Each side of a test rover rests on a swinging arm, and this is the arm's centre piece, between its pivot shaft and two tubes. The shaft's flange is 90 mm across, with a 50 mm spigot 4 mm long and six M6 screws on a 72 mm circle, two of them level with the pivot's axis. Measured from the flange's face and the pivot's axis, both tubes (45 mm outside, 41 inside) lie on one fore-and-aft line, 54 mm outboard and 32 mm below; their ends stand 20 mm either side of the middle, and each has a 6.6 mm hole in its underside, 20 mm from its end. Two 8 mm cables, with plug pieces 25 mm long, come out of the shaft's 18 mm bore, and one turns into each tube. At worst one tube brings 330 Nm about the pivot. Four are needed a year, for dusty ground.

Tubes, shaft and cables meet here at right angles, and the seats must be true to each other. At four a year I mill the part from a solid block of 6061-T6, 116 × 115 × 84 mm.

Each tube gets a 45.3 mm seat, 38 mm deep, with room for adhesive; a 41 mm bore joins the seats and stops the tubes. M6 threads from below hold the pinning screws. The six flange screws share the 330 Nm: 330 / 0.036 / 6 = 1.5 kN each, in threads 14 mm deep.

The spigot's 50 mm bore runs on to 44 mm and breaks into the tube bore. A second pocket, 32 mm wide and 66 deep, widens that opening so that the plugs can turn the corner.

Nothing lies in the upper outboard corner, so a 50 × 50 mm slope takes it off: 50² / 2 × 116 mm³ is 0.39 kg. Four blind holes in the flange face lighten the corners.

The model, in CadQuery:

```python
"""Rocker housing. z runs outboard along the pivot's axis from the shaft flange's face, and y is up."""

import cadquery as cq

TRACK = 690
PIVOT_Z = 368
TUBE_Z = 336
TUBE_D, TUBE_WALL, TUBE_PLAY, TUBE_START, TUBE_PIN = 45, 2, 0.3, 20, 20
HOUSING_Y, HOUSING_L, HOUSING_D, HOUSING_TOP, HOUSING_BOTTOM, HOUSING_SLOPE = 291, 116, 84, 47, -68, 50
HOUSING_BORE, HOUSING_PCD = 50, 72
HOUSING_TUBE = (TUBE_Z - PIVOT_Z, TRACK / 2 - HOUSING_Y)
HOUSING_POCKETS = ((0, HOUSING_BORE, 44), (-8, 32, 66))  # height, diameter and depth of the cable way
PITCH = {3: 0.5, 4: 0.7, 5: 0.8, 6: 1, 8: 1.25}


def drilled(points, profile):
    """Blind holes up from the flange's face, with a profile of (r, z), at the points of a workplane."""
    hole = cq.Workplane("XZ").polyline([(0, 0), *profile]).close().revolve(360, (0, 0), (0, 1)).val()
    return points.eachpoint(lambda loc: hole.moved(loc))


def plain(d, points, depth):
    return drilled(points, [(d / 2, 0), (d / 2, depth), (0, depth + 0.3 * d)])


def tapped(m, points, depth):
    """A blind thread is drilled three pitches deeper."""
    d = m - PITCH[m]
    end = depth + 3 * PITCH[m]
    return drilled(points, [(m / 2, 0), (m / 2, depth), (d / 2, depth), (d / 2, end), (0, end + 0.3 * d)])


HOUSING_SECTION = [
    (HOUSING_BOTTOM, 0),
    (HOUSING_TOP, 0),
    (HOUSING_TOP, HOUSING_D - HOUSING_SLOPE),
    (HOUSING_TOP - HOUSING_SLOPE, HOUSING_D),
    (HOUSING_BOTTOM, HOUSING_D),
]

housing = (
    cq.Workplane("YZ", origin=(-HOUSING_L / 2, 0, 0))
    .polyline(HOUSING_SECTION)
    .close()
    .extrude(HOUSING_L)
    .edges("|X")
    .fillet(3)
)

# A bonded seat for the rocker tube at each end, with its lead-in
seat_r = (TUBE_D + TUBE_PLAY) / 2
bore_r = TUBE_D / 2 - TUBE_WALL
end = HOUSING_L / 2
tube_way = (
    cq.Workplane("XY", origin=(0, *HOUSING_TUBE))
    .polyline([
        (-end, 0),
        (-end, seat_r + 0.5),
        (-end + 0.5, seat_r),
        (-TUBE_START, seat_r),
        (-TUBE_START, bore_r),
        (TUBE_START, bore_r),
        (TUBE_START, seat_r),
        (end - 0.5, seat_r),
        (end, seat_r + 0.5),
        (end, 0),
    ])
    .close()
    .revolve(360, (0, 0), (1, 0))
)
housing = housing.cut(tube_way)

for y, d, depth in HOUSING_POCKETS:
    housing = housing.cut(cq.Workplane("XY").center(0, y).circle(d / 2).extrude(depth))
housing = housing.faces("<Z").edges("%CIRCLE").chamfer(0.5)

flange = cq.Workplane("XY")
pin_holes = (
    cq.Workplane("XZ", origin=(0, HOUSING_BOTTOM, HOUSING_TUBE[1]))
    .pushPoints([(-TUBE_START - TUBE_PIN, 0), (TUBE_START + TUBE_PIN, 0)])
    .circle(6 / 2)
    .extrude(-14)
)

result = (
    housing
    .cut(tapped(6, flange.polarArray(HOUSING_PCD / 2, 0, 360, 6), 14))
    .cut(plain(18, flange.pushPoints([(-45, 34), (45, 34)]), 24))
    .cut(plain(24, flange.pushPoints([(-42, -51), (42, -51)]), 20))
    .cut(pin_holes)
)
```
